- Sits on a square steel tube, 60 mm wide with a 3 mm wall, whose foot is closed by a deck.
- Bears the levelling screws of a navigation lidar.
- Facing it, 13 mm above: the lidar's own plate, 156 mm in diameter, with four 6.6 mm holes at 0, 90, 180 and 270°, each 68 mm from the middle.
- Four M6 x 30 screws come down through those holes. A nut on each one, under the lidar's plate, holds the plate up against the screw's head. A second nut locks each screw against the top of this part.
- Lidar and its plate weigh about 2 kg; allow for 1 g sideways.
- Once set, the level must hold.
- Yearly need: 120.

The screws have to stand firmly in this part, so that turning one raises or lowers its corner of the lidar's plate. I laser-cut a 6 mm disc of S235, tap four M6 threads at 68 mm from the middle and weld the disc to the tube.

Six millimetres gives one screw diameter of thread, ample for 2 kg, and the lock nut on top takes out the play. The disc is 156 mm across, like the plate above. It leaves 7 mm of metal outside each thread.

The threads lie 38 mm outside the tube's faces. The screws can therefore come through below without touching it.

A 15 mm hole in the middle opens the tube, which deck and disc would otherwise seal. Hot gas can leave while the last seam is welded.

CAD program (CadQuery, mm):

```python
"""Post cap."""

import cadquery as cq

LEVEL_D = 156
LEVEL_T = 6
LEVEL_SCREWS = 68

result = (
    cq.Workplane("XY")
    .circle(LEVEL_D / 2)
    .circle(7.5)
    .extrude(LEVEL_T)
    .cut(
        cq.Workplane("XY")
        .polarArray(LEVEL_SCREWS, 0, 360, 4)
        .circle(6 / 2)
        .extrude(LEVEL_T)
    )
)
```
